A plotter holds its pen upright against the flat side of a small arm, and this part presses it there. Pens are round, 7 to 10 mm thick and up to 30 g, and are changed often with a hex key.

The arm is 8 mm high, with 0.5 mm corners. At mid-height it has two M4 threads, level with each other and 8 mm to either side of the pen's axis; the screws come from the clamp's side, square to the arm. The pen must stay upright and must not slip under about 0.6 N at its tip, 57 mm below the screws. It is used indoors, and 2,000 are needed a year.

A flat jaw would touch a round pen along one line, and the pen could roll sideways between the screws. I want two lines on this side and one on the arm.

A slice of slotted 8 × 24 mm beam extrusion gives that with no shaping. Its slot is turned toward the pen and runs along it, and the edges of the 3.3 mm mouth are the two lines. A 9.5 mm pen sinks only 0.3 mm into the mouth, so it centres itself without wedging.

The piece is sawn 16 mm long, which steadies the pen sideways over that height. Toward and away from the arm, only the arm's 7 mm of flat counts: 0.6 N × 57 mm = 34 N mm, and over half the flat, 3.5 mm, that takes about 10 N of clamping, which two lightly tightened M4 screws give with ease. Two 4.1 mm holes, 16 mm apart, take the screws. Between the M4 threads 12 mm stay free, so a 10 mm pen passes with 1 mm at each side. The material is 6063-T6, tumbled after drilling so that its edges do not cut the pen, and anodised.

The part in build123d (millimetres):

```python
"""Pen clamp."""

from build123d import *

GRID = 8
PITCH = 2 * GRID
HOLE = 4.1
M4 = 4
M4_CORE = 3.3
BEAM_W, BEAM_T = 24, 8
BEAM_CORNER = 0.5
SLOT_W = M4_CORE
SLOT_DEPTH = 6.6
M4_PITCH, SERRATION, SERRATIONS = 0.7, 0.45, 8  # the slot's walls carry the flanks of an M4 thread: pitch, depth, grooves in a wall
PORT_LOBES, PORT_LOBE_W = ((45, 3.6), (135, 3.6), (270, 2.8)), 1
PORT_THREAD = 8
SIDE_L = 496
LONG_L = 112
GANTRY_L = 96
POST_L = 80
SHORT_L = 48
CLAMP_L = 16
SIDE_HOLES = [group + k * PITCH for group in (-224, -112, 0, 112, 224) for k in (-1, 0, 1)]
HOOK = PITCH
UP = (0, 0, 1)
UNDER_Z = (Align.CENTER, Align.CENTER, Align.MAX)


def at(x, y, z, z_dir=UP, x_dir=None):
    return Location(Plane((x, y, z), x_dir=x_dir, z_dir=z_dir))


def beam_holes(length):
    return [k * PITCH - length / 2 + GRID for k in range(length // PITCH)]


def slot_section():
    """The screw slot, its mouth on x = 0 and its floor toward -x; the grooves of its two walls are half a pitch apart."""
    with BuildSketch() as slot:
        Rectangle(2 * SLOT_DEPTH, SLOT_W)
        for side in (-1, 1):
            with Locations(*[(-(k + 1.5 + side / 4) * M4_PITCH, side * SLOT_W / 2) for k in range(SERRATIONS)]):
                RegularPolygon(SERRATION, 3, rotation=90 * side)
    return slot.sketch


def flat_section():
    """8 x 24: a slot between two screw ports, each relieved by three lobes."""
    with BuildSketch() as section:
        with Locations((0, BEAM_T / 2)):
            RectangleRounded(BEAM_W, BEAM_T, BEAM_CORNER)
            with GridLocations(PITCH, 0, 2, 1):
                Circle(M4_CORE / 2, mode=Mode.SUBTRACT)
                for turn, reach in PORT_LOBES:
                    SlotOverall(reach, PORT_LOBE_W, rotation=turn, align=(Align.MIN, Align.CENTER), mode=Mode.SUBTRACT)
        with Locations((0, BEAM_T)):
            add(slot_section(), rotation=90, mode=Mode.SUBTRACT)
    return section.sketch


def flat_beam(length, holes=None, tapped_ends=(), slot_taps=()):
    """Along x, the plain face on z = 0, the slot up."""
    with BuildPart() as beam:
        extrude(Plane.YZ * flat_section(), amount=length / 2, both=True)
        with Locations(*[(x, s * GRID, BEAM_T) for x in holes or beam_holes(length) for s in (-1, 1)]):
            Hole(HOLE / 2)
        for end in tapped_ends:
            with Locations(*[at(end * length / 2, s * GRID, BEAM_T / 2, (end, 0, 0)) for s in (-1, 1)]):
                Cylinder(M4 / 2, PORT_THREAD, align=UNDER_Z, mode=Mode.SUBTRACT)
        for x in slot_taps:
            with Locations((x, 0, BEAM_T)):
                Hole(M4 / 2)
    return beam.part


FLAT_BEAMS = {"side": dict(length=SIDE_L, holes=SIDE_HOLES, tapped_ends=(-1, 1)),
              "long": dict(length=LONG_L, tapped_ends=(-1,), slot_taps=(HOOK,)),
              "gantry": dict(length=GANTRY_L),
              "post": dict(length=POST_L, tapped_ends=(1,)),
              "short": dict(length=SHORT_L, tapped_ends=(1,)),
              "clamp": dict(length=CLAMP_L)}

result = flat_beam(**FLAT_BEAMS['clamp'])
```
